Please design the axle between a gearmotor and a track sprocket. It must keep the wheel's loads off the motor.

Positions run outward in mm from the inner face of the inner bearing. Two ball bearings, 10 bore, with inner rings 11.3 across and outer rings from 13.6, fill 0 to 4 and 5.6 to 9.6. The motor's face is at −1.9, with a 4 mm boss to −1.2. Its 3 mm shaft ends at 8.1 and has a flat, 2.5 across, from 0.1 on. The sprocket's bore is 10, from 9.8 to 18.2, with a flat 4 from the axis beyond 11.2; an M3 set screw comes through that flat at 14.3.

The axle is pushed in from the motor's side. A landing puts 50 N across the wheel at 20.85, and the motor gives up to 0.1 N m. Two a robot makes 400 a year.

Torque comes from the motor and everything else goes to the bearings, so the shaft must float. Its D-shaped socket has about 0.1 mm of play all round and ends 0.4 beyond the shaft's tip.

A head 11.6 across and 1 thick rests on the inner bearing's ring, clear of its outer ring and 0.2 from the motor's boss. The rest is a journal of 9.8 with eight crush ribs to 10.08, which grip both bearings and the sprocket as printed. A flat 4 from the axis drives the wheel. In it a dimple, 3.1 wide and 1.2 deep, takes the set screw's tip, so the wheel cannot walk off.

The landing bends the axle most at the outer bearing: 50 x 13.25 = 663 N mm. On 9.8 with a 3.2 bore that is 7 MPa. It pulls across the layers, since the axle prints upright on its head, so I make it solid, in PETG.

The model, in build123d:

```python
"""Sprocket axle. It runs in two bearings, so that the gearmotor's 3 mm D-shaft, which floats in its head, brings torque only.

z = 0 is the head's free face, at -1 in the brief, and z points outward, away from the motor. Names with _x count from the robot's middle: the brief's 0 is 33.9 there.
"""

from build123d import *

slip, lead_in = 0.2, 0.4  # slip: the gap on each side of a printed fit
bearing_bore = 10
thin_w = 4
rib_gap, crush, rib_r, rib_count = 0.1, 0.04, 1, 8
drive_bearings_x = (33.9, 39.5)
drive_boss_x = drive_bearings_x[1] + thin_w
drive_head_d, drive_head_t, drive_end_x, drive_flat = 11.6, 1, 52.1, 4
drive_head_x = drive_bearings_x[0] - drive_head_t
set_screw_x = 48.2
dimple = 1.2
motor_x = 32
shaft_d = 3
shaft_flat = 2.5
shaft_l = 10
flat_from = 2
UP = (Align.CENTER, Align.CENTER, Align.MIN)


def turned(*profile):
    """A body of revolution about z, from (diameter, z) corners."""
    with BuildPart() as body:
        with BuildSketch(Plane.XZ):
            Polygon(*[(d / 2, z) for d, z in profile], align=None)
        revolve(axis=Axis.Z)
    return body.part


def bore(d, depth):
    """The room of a hole that goes down from z = 0, with its lead-in."""
    return turned((0, 0), (0, -depth), (d, -depth), (d, -lead_in), (d + 2 * lead_in, 0))


def crush_rib(length):
    """It stands on z = 0, and its top is a lead-in."""
    return turned((0, 0), (2 * rib_r, 0), (2 * rib_r, length - 0.8), (2 * rib_r - 0.6, length), (0, length))


def journal(length, *ribs):
    """For a bearing's 10 mm bore, up from z = 0, with a lead-in on top. ribs: from and to, for each ring of crush ribs."""
    d = bearing_bore - 2 * rib_gap
    with BuildPart() as shaft:
        add(turned((0, 0), (d, 0), (d, length - lead_in), (d - 2 * lead_in, length), (0, length)))
        for low, high in ribs:
            with Locations((0, 0, low)), PolarLocations(bearing_bore / 2 + crush - rib_r, rib_count, start_angle=180 / rib_count):
                add(crush_rib(high - low))
    return shaft.part


length, flat_z = drive_end_x - drive_head_x, drive_boss_x + 1.2 - drive_head_x
with BuildPart() as axle:
    Cylinder(drive_head_d / 2, drive_head_t, align=UP)
    with Locations((0, 0, drive_head_t)):
        add(journal(length - drive_head_t, (0, length - drive_head_t - lead_in)))
    # The flat drives the sprocket, and the set screw's tip in its dimple keeps it on
    with Locations((0, drive_flat, flat_z)):
        Box(bearing_bore, 2, length, align=(Align.CENTER, Align.MIN, Align.MIN), mode=Mode.SUBTRACT)
    with Locations(Plane((0, drive_flat, set_screw_x - drive_head_x), z_dir=(0, 1, 0))):
        Hole(1.55, dimple)
    with BuildSketch():
        Circle((shaft_d + slip) / 2)
        with Locations((0, shaft_flat - (shaft_d - slip) / 2)):
            Rectangle(shaft_d, 1, align=(Align.CENTER, Align.MIN), mode=Mode.SUBTRACT)
    extrude(amount=motor_x + shaft_l + lead_in - drive_head_x, mode=Mode.SUBTRACT)
    with Locations(Plane.XY.reverse()):
        add(bore(shaft_d + 2 * slip, motor_x + flat_from + slip - drive_head_x), mode=Mode.SUBTRACT)

result = axle.part
```
